- The turning face of a slewing drive: a crane's boom is bolted onto it, and a seal runs on its rim.
- Datum: its joint with the gear ring below, z = 0.
- Gear ring: a 360 mm recess, 12 mm deep, centres the plate. On a 390 mm circle it has 18 M16 threads from 10°, three M8 threads from 20° for transport, and a grease hole at 280°.
- Boom: a flat flange that may overhang the housing's rim, whose top is at z = 20.5.
- Seal: lips at z = 10.5 and 18.5, for a 436 mm track; the lower one is 433 mm across when free. The plate is pushed through them from above.
- A grease nipple, M10x1 and 10.5 mm high, feeds the grease hole and must stay below the boom's face.
- Load: 85 kNm of torque, 60 kNm of tilting, 950 kN axially, or 300 kN radially.
- Outdoors, water jets. 600 a year.

A plain ring under clamped bolts needs no alloy steel. It is C45, turned from a rolled ring, drilled, zinc-plated and painted. Paint is masked from the fits, the seal's track and both clamped faces, where it would creep and slacken the bolts.

The plate is 25 mm thick, so the boom's flange clears the housing's rim by 4.5 mm. A spigot of 359.9 mm, 11.5 mm deep, centres it in the gear ring with 0.05 mm of radial play and doesn't touch the recess's floor. The 18 holes are 17.5 mm, for M16 bolts that clamp boom, plate and ring together. They are too few for the torque. At 115 kN of preload each (class 10.9) and a friction of 0.15, they hold 18 × 115 × 0.15 × 0.195 = 61 kNm, not 85 kNm; above that the plate slips within the holes' play and the bolts can work loose. Boom, plate and gear ring must get 14 more M16 bolts on the same circle, midway between the others except where the transport screws and the nipple are. The 32 bolts then hold 108 kNm.

The rim is 436 mm across. Its lower edge tapers by 2.5 mm over 7 mm, to 431 mm. That is smaller than the free lip, so the plate opens the lips as it goes in and doesn't fold them.

The transport screws' heads are sunk 5 mm below the face. The nipple stands in a pocket 22 mm wide and 12 mm deep, so that it also stays under the boom.

CAD program (CadQuery, mm):

```python
"""Top plate. Heights count from the drive's base, so the joint with the gear ring is at z = 83."""

import math
import cadquery as cq

COLLAR_Z = 71
JOINT_Z = 83
HEIGHT = 108
GEAR_BORE_R = 171.5
EDGE = 1
COLLAR_R = 180
FIT = 0.05
BOLT_CLEAR = 17.5
OUTPUT_PCR = 195
OUTPUT_HOLES = 18
OUTPUT_START = 10
RING_SCREW_CLEAR = 9
RING_SCREW_BORE = 15
PLATE_SCREWS = 3
PLATE_SCREW_START = 20
PLATE_SCREW_SINK = 13
PLATE_R = 218
PLATE_LEAD_IN = (2.5, 7)  # opens the outer seal's lips
NIPPLE_D = 10
NIPPLE_TAP = 7.5
NIPPLE_DRILLED = 13
PLATE_NIPPLE_ANGLE = 280
POCKET_D = 22
POCKET_DEPTH = 12


def polar(r, angle):
    return r * math.cos(math.radians(angle)), r * math.sin(math.radians(angle))


SPIGOT_R, SPIGOT_Z = COLLAR_R - FIT, COLLAR_Z + EDGE / 2
PLATE_INSIDE = [(GEAR_BORE_R, SPIGOT_Z), (GEAR_BORE_R, HEIGHT - EDGE), (GEAR_BORE_R + EDGE, HEIGHT)]
PLATE_OUTSIDE = [(SPIGOT_R - EDGE, SPIGOT_Z), (SPIGOT_R, SPIGOT_Z + EDGE), (SPIGOT_R, JOINT_Z), (PLATE_R - PLATE_LEAD_IN[0], JOINT_Z),
                 (PLATE_R, JOINT_Z + PLATE_LEAD_IN[1]), (PLATE_R, HEIGHT - EDGE / 2), (PLATE_R - EDGE / 2, HEIGHT)]

thickness = HEIGHT - JOINT_Z
plate = (
    cq.Workplane("XZ")
    .polyline(PLATE_INSIDE + PLATE_OUTSIDE[::-1])
    .close()
    .revolve(360, (0, 0, 0), (0, 1, 0))
    .copyWorkplane(cq.Workplane("XY", origin=(0, 0, HEIGHT)))
    .polarArray(OUTPUT_PCR, OUTPUT_START, 360, OUTPUT_HOLES)
    .hole(BOLT_CLEAR, thickness)
    .polarArray(OUTPUT_PCR, PLATE_SCREW_START, 360, PLATE_SCREWS)
    .cboreHole(RING_SCREW_CLEAR, RING_SCREW_BORE, PLATE_SCREW_SINK, thickness)
    .pushPoints([polar(OUTPUT_PCR, PLATE_NIPPLE_ANGLE)])
    .hole(POCKET_D, POCKET_DEPTH)
    .pushPoints([polar(OUTPUT_PCR, PLATE_NIPPLE_ANGLE)])
    .cboreHole(NIPPLE_D - 1, NIPPLE_D, POCKET_DEPTH + NIPPLE_TAP, POCKET_DEPTH + NIPPLE_DRILLED)
)

result = plate
```
